- Sits on the end of a robot joint's motor shaft and carries a slipping brake star and a magnet ring. Heights are from the inner ring of the bearing below.
- Shaft: 24.04 mm across, ends at 9.8 mm. The hub's height must come from the bearing ring, which is 25 to 28.8 mm across.
- Fixed shield: hole 32 mm across, top face at 1.5 mm.
- Star: 1 mm spring steel, bore 40 mm, upper face at 9.2 mm. It rubs dry when it slips.
- Under the star: a wave washer 40 × 50 mm (205 N at 1.3 mm), a shim of 1.0 to 1.6 mm, and a 40 mm shaft circlip, 1.75 mm thick.
- Magnet ring: bore 30 mm, 1.5 mm thick, underside at 11.1 mm. A sensor stands 0.4 mm above it.
- A 20 mm tube passes through the middle and turns separately.
- Slip torque up to 2.2 N m, 3,030 rpm.

Everything here stacks on one axis, so the hub is a single turned piece of free-cutting steel.

A nose 27 mm across passes through the shield and stands on the bearing ring. The bore's step stays 0.3 mm above the shaft's end, so the bearing alone sets the height and with it the sensor gap.

The body is a 40 mm seat for star, washer and shim. A collar 50 mm across lies above them, and a circlip groove 37.5 mm across below. The washer presses the star up against the collar. The collar's underside is case-hardened and ground, because the star rubs on it without oil. Neither tool nor wheel can leave a sharp corner at the seat: the star has only 0.03 mm of room around the seat, and would ride on a plain corner's radius instead of lying flat. So the collar's underside has a recess beside the seat, 0.3 mm deep and out to 41 mm across. The tool's 0.2 mm radius stays inside it, clear of the star, and the wheel runs out into it.

Above the collar a 30 mm pilot centres the magnet ring, which is bonded on. The bore there narrows to 21 mm and still clears the tube.

The hub is bonded to the shaft. At 2.2 N m the joint carries 183 N on about 700 mm², or 0.26 MPa.

The part in CadQuery (millimetres):

```python
"""Large brake hub. The face of the bearing's inner ring, from which the brief counts heights, lies at z = 15.5; +z points to the magnet ring."""

import cadquery as cq

EDGE = 0.3
PRESS = 0.02
BOND = 0.03
BOARD = 1.6

# the inside of the joint
deck = 14
shaft_r, shaft_bore = 12.5, 10.5
code_bore = 15
star_bore = 20
friction_r = 25
snap_t, groove_r = 1.75, 18.75

SHIELD = 3
SHIELD_ROOF = 1.5
SHAFT_STEP = 0.5  # on the radius
LOWER_POST = 14
STAR = 1
STAR_RISE = 6.7
BRAKE_WASHER = 1.3
BRAKE_SHIM = 1.3
CIRCLIP_PLAY = 0.1
CODE_RING, READ_GAP, READ_CHIP = 1.5, 0.4, 0.9

shield_top = deck + SHIELD
roof = shield_top - SHIELD_ROOF
nose_r = shaft_r - SHAFT_STEP
star_z = shield_top + STAR_RISE
shim_z = star_z - BRAKE_WASHER - BRAKE_SHIM
snap_z = shim_z - snap_t
plate_z = shield_top + LOWER_POST
motor_code_z = plate_z - BOARD - READ_CHIP - READ_GAP - CODE_RING
shaft_top = motor_code_z - 1.3


def brake_hub_profile():
    """Its nose stands on the fixed bearing; the star lies under its collar, and the motor's code ring on top. The groove follows DIN 471.
    A recess in the collar beside the seat keeps the corner's radius off the star."""
    bore, nose, seat, floor, pilot = nose_r + PRESS + BOND, shaft_r + 1, star_bore - BOND, groove_r, code_bore - BOND
    foot, flank, collar = shield_top + 0.5, shim_z + CIRCLIP_PLAY, star_z + STAR
    top, step = motor_code_z + CODE_RING, shaft_top + EDGE
    recess_r, recess = star_bore + 0.5, collar + 0.3
    return (
        cq.Workplane("XZ")
        # nose
        .moveTo(bore + EDGE, roof)
        .lineTo(nose - 0.2, roof)
        .lineTo(nose, roof + 0.2)
        .lineTo(nose, foot - 0.5)
        .tangentArcPoint((0.5, 0.5))
        # seat and groove
        .lineTo(seat - EDGE, foot)
        .lineTo(seat, foot + EDGE)
        .lineTo(seat, snap_z)
        .lineTo(floor, snap_z)
        .lineTo(floor, flank)
        .lineTo(seat, flank)
        # recess
        .lineTo(seat, recess - 0.2)
        .tangentArcPoint((0.2, 0.2))
        .lineTo(recess_r - 0.2, recess)
        .tangentArcPoint((0.2, -0.2))
        .lineTo(recess_r, collar)
        # collar and pilot
        .lineTo(friction_r, collar)
        .lineTo(friction_r, motor_code_z)
        .lineTo(pilot, motor_code_z)
        .lineTo(pilot, top - EDGE)
        .lineTo(pilot - EDGE, top)
        # bore
        .lineTo(shaft_bore, top)
        .lineTo(shaft_bore, step)
        .lineTo(bore, step)
        .lineTo(bore, roof + EDGE)
        .close()
    )


result = brake_hub_profile().revolve(360, (0, 0, 0), (0, 1, 0))
```
